- Two M4 screws, one 10 mm above the other, clamp a height-adjustable fork to an aluminium post. They pass through an upright slot 4.5 mm wide. This part goes under their heads.
- The heads are 7 mm across, and each screw is tightened to 3 kN.
- It must not mark the post, as the setting is changed again and again.
- Brackets on both sides leave 13 mm of width.
- At the lowest setting, the lower screw is 5 mm above a flat plate.
- Needed: 200 a year.

Without this plate, each 7 mm head would bear on two slivers beside the slot, about 9 mm² in all. At 3 kN that is over 300 MPa, enough to dent aluminium. A plate 12 x 20 mm spreads both screws. Inside its broken edges it bears on (11.6 - 4.5) x 19.6 = 139 mm², less 4 mm² at the corners and holes, which makes 44 MPa.

Both dimensions come from the room. A width of 12 mm leaves 0.5 mm to each bracket. The length of 20 mm puts 5 mm beyond each screw, so the plate just reaches the surface below at the lowest setting.

Stainless 304, 3.04 mm thick, bridges the slot under the heads and needs no coating that repeated clamping would wear off. The outline is cut by laser with 2 mm corners, and the two 4.5 mm holes are drilled in a jig. Both cuts leave burrs, which would mark the post when the screws are tightened, so all edges, those of the holes too, are broken by 0.2 mm on both faces.

The model, in FreeCAD:

```python
"""Clamp plate."""

import FreeCAD as App
import Part
from FreeCAD import Vector

CLEARANCE = {2: 2.4, 3: 3.4, 4: 4.5, 5: 5.5}

HEEL_PITCH = 10
CLAMP_W, CLAMP_L, CLAMP_T = 12, 20, 3.04  # it bridges the post's slot under the heads of the two M4 screws
CLAMP_R = 2
CLAMP_BREAK = 0.2  # on all edges of both faces: burrs would mark the post
CLAMP_HOLES = [Vector(0, way * HEEL_PITCH / 2, 0) for way in (1, -1)]

plate = Part.makeBox(CLAMP_W, CLAMP_L, CLAMP_T, Vector(-CLAMP_W / 2, -CLAMP_L / 2, 0))
corners = [e for e in plate.Edges if abs(e.CenterOfMass.z - CLAMP_T / 2) < 0.01]
plate = plate.makeFillet(CLAMP_R, corners)

for at in CLAMP_HOLES:
    plate = plate.cut(Part.makeCylinder(CLEARANCE[4] / 2, CLAMP_T, at))

ends = [e for e in plate.Edges if e.CenterOfMass.z < 0.01 or e.CenterOfMass.z > CLAMP_T - 0.01]
plate = plate.makeChamfer(CLAMP_BREAK, ends)

result = plate
Part.show(result)
```
